A bare 10 mm copper rod rises from the top of each high-voltage winding in a 35 kV transformer and passes close to earthed steel, so it needs solid insulation that helps it withstand a 200 kV impulse in oil at up to 100 °C. Heights are from the winding's top: the rod has a 16 mm foot up to 4 mm, goes through a 28 mm square opening in a 60 mm thick ring, passes a steel clamp from 120 to 340 mm whose edge is 44 mm from the rod's axis, is held in the 22 mm hole of an insulating cleat from 340 to 365 mm, and meets its connecting lug at 430 mm. Three are fitted in a transformer, 300 a year.

The danger is a flashover from the rod to the clamp, only 39 mm from its surface. A thick paper tube covers the rod along that whole stretch; paper soaks up oil and insulates well in it.

The tube is 410 mm long. It starts 5 mm above the winding, just clear of the rod's foot, and ends at 415 mm, 15 mm below the lug. Its top is 75 mm above the clamp, so the nearest bare copper there is √(75² + 39²) = 85 mm from the clamp's edge. It also stands 50 mm above the cleat, which lengthens the path along the surface.

The bore is 11 mm, an easy fit on the rod. The outside is 21.9 mm, so the cleat holds the tube closely, and the wall between is nearly 5.5 mm. Winding paper builds this wall without a seam.

The model, in OpenSCAD:

```openscad
// HV lead sleeve. Its lower end is at z = 0, which lies 5 mm above the winding's top.

$fn = 96;

LEAD_D = 10;
SLEEVE_D = 22;
HV_SLEEVE_L = 410;

eps = 0.1;

// A ring or tube that stands on z = 0.
module disc(d, t, inner) {
    difference() {
        cylinder(d = d, h = t);
        translate([0, 0, -eps])
            cylinder(d = inner, h = t + 2 * eps);
    }
}

module hv_lead_sleeve() {
    disc(SLEEVE_D - 0.1, HV_SLEEVE_L, LEAD_D + 1);  // paper from the winding to well over the clamp
}

hv_lead_sleeve();
```
